Design the middle housing of a 60 mm square servo motor, 27 mm long between its end brackets, for 20,000 motors a year. Heights count from the rear end. It grips a steel stator stack, 54.08 mm across, from 6.5 to 22.5 mm, carries off about 21 W, and must still hold at 100 °C against 0.96 N m. Sealed spigots enter both ends: 54 mm by 2.8 at the rear, 53 mm by 3.2 at the front. Four M3 tie screws pass on a 60 mm circle, at 60 degrees and every 90 from there, and a 3 mm dowel enters the rear at (-16, 26). M5 heads and their driver need the corners, on a 70 mm circle. The +y side takes a cable bush for an 8 x 3.2 mm slot at 4.85 mm, a 2.5 mm key pin at 9.5, two M2.5 screws 17 mm apart at 9.5, and an M3 earth screw at x = -7.5, height 16.7.

Nothing in the outline has to change along the length, so the part is a slice of 6063-T6 extrusion, which also conducts heat well. Sawing, boring, drilling and milling finish it.

The four corner recesses have a 5 mm radius round the M5 axes, which clears an 8.5 mm head by 0.75 mm. They and the flat sides leave a 3 mm wall round the stator.

The seat is bored to 54 mm, so the stack has 0.08 mm of grip. By 100 °C the aluminium has outgrown the steel by about 0.05 mm, and 0.03 mm is left. At 22.5 mm the bore steps down to 53 mm: one shoulder stops the stack and gives the front spigot its size. Lead-ins at both ends spare the O-rings.

Tie screws and dowel share 3.4 mm through holes. The tie holes come within 1.3 mm of the seat, the thinnest place. Slot, pin seat and threads all enter from the one side, in a single set-up.

The part in build123d (millimetres):

```python
"""Frame. Extruded section. The rear end is z = 0."""

from math import cos, radians, sin
from build123d import *

WIDTH = 60
COVER_H = 14
BRACKET_H = 7.5
FRAME_H = 27
RECESS_R, LOBE_R = 5, 2.2  # corner recesses round the mounting screws
MOUNT_CIRCLE = 70
TIE_CIRCLE, TIE_ANGLE = 60, 60
BREAK = 0.3  # chamfers and lead-ins
FRONT_SPIGOT_D = 53
REAR_SPIGOT_D = 54
DOWEL_AT = (-16, 26)
DOWEL_PRESS = 0.02
LAMINATIONS, LAMINATION_T, STACK_FOOT = 32, 0.5, 6.5
KEY_PIN_D = 2.5
KEY_PIN_Z = 9.5
POWER_OUT_Z = 31
CLAMP_SCREWS = 17
WIRE_SLOT_L = 8
WIRE_SLOT_W = 3.175
WIRE_SLOT_Z = 4.85
EARTH_X = -7.5
EARTH_Z = 16.7
CLEAR = {2: 2.4, 2.5: 2.9, 3: 3.4}
HALF = WIDTH / 2
FRAME_Z = COVER_H + BRACKET_H
STACK_H = LAMINATIONS * LAMINATION_T
RECESS_AT = MOUNT_CIRCLE / 2 * cos(radians(45)) - RECESS_R


def polar(radius, angle):
    return radius * cos(radians(angle)), radius * sin(radians(angle))


def pinwheel(x, y):
    """A place on one side of the body, and its like on the other three."""
    return [(x, y), (-y, x), (-x, -y), (y, -x)]


TIE_HOLES = pinwheel(*polar(TIE_CIRCLE / 2, TIE_ANGLE))
CLAMP_HOLES = [(side * CLAMP_SCREWS / 2, 0) for side in (1, -1)]


def up(z):
    return Plane.XY.offset(z)


def lead_side(x, y, z):
    """A plane on the side where the leads leave, looking outward."""
    return Plane(origin=(x, y, z), x_dir=(-1, 0, 0), z_dir=(0, 1, 0))


def section(*corners, plane=Plane.XZ):
    """A closed sketch through corners (u, v) or (u, v, radius); on XZ it is a half section to revolve."""
    with BuildSketch(plane) as sketch:
        with BuildLine():
            Polyline(*[c[:2] for c in corners], close=True)
        make_face()
        for u, v, radius in (c for c in corners if len(c) == 3):
            fillet(sketch.vertices().sort_by_distance((u, v, 0))[0], radius)
    return sketch.sketch


def body_outline(plane):
    """The square with four recessed corners that runs the length of the body."""
    with BuildSketch(plane) as sketch:
        Rectangle(WIDTH, 2 * RECESS_AT)
        Rectangle(2 * RECESS_AT, WIDTH)
        inner = [v for v in sketch.vertices() if max(abs(v.X), abs(v.Y)) < HALF - 1]
        outer = [v for v in sketch.vertices() if v not in inner]
        fillet(outer, LOBE_R)
        fillet([v for v in sketch.vertices() if max(abs(v.X), abs(v.Y)) < RECESS_AT + 0.1], RECESS_R)
    return sketch.sketch


rear, front, shoulder = REAR_SPIGOT_D / 2, FRONT_SPIGOT_D / 2, STACK_FOOT + STACK_H
with BuildPart() as frame:
    extrude(body_outline(up(0)), FRAME_H)
    with Locations(*TIE_HOLES, DOWEL_AT):
        Hole(CLEAR[3] / 2)
    # stator seat with its shoulder, and lead-ins for the O-rings
    revolve(section((0, 0), (rear + BREAK, 0), (rear, 0.5), (rear, shoulder), (front, shoulder), (front, FRAME_H - 0.5), (front + BREAK, FRAME_H), (0, FRAME_H)),
            Axis.Z, mode=Mode.SUBTRACT)
    # way for the phases, seat of the stack's key pin, M2.5 for the outlet box, M3 for earth
    with BuildSketch(lead_side(0, HALF, 0)):
        with Locations((0, WIRE_SLOT_Z)):
            SlotOverall(WIRE_SLOT_L, WIRE_SLOT_W)
        with Locations((0, KEY_PIN_Z)):
            Circle((KEY_PIN_D - DOWEL_PRESS) / 2)
        with Locations(*[(x, POWER_OUT_Z - FRAME_Z) for x, _ in CLAMP_HOLES]):
            Circle(1.25)
        with Locations((-EARTH_X, EARTH_Z)):
            Circle(1.5)
    extrude(amount=-7, mode=Mode.SUBTRACT)

result = frame.part
```
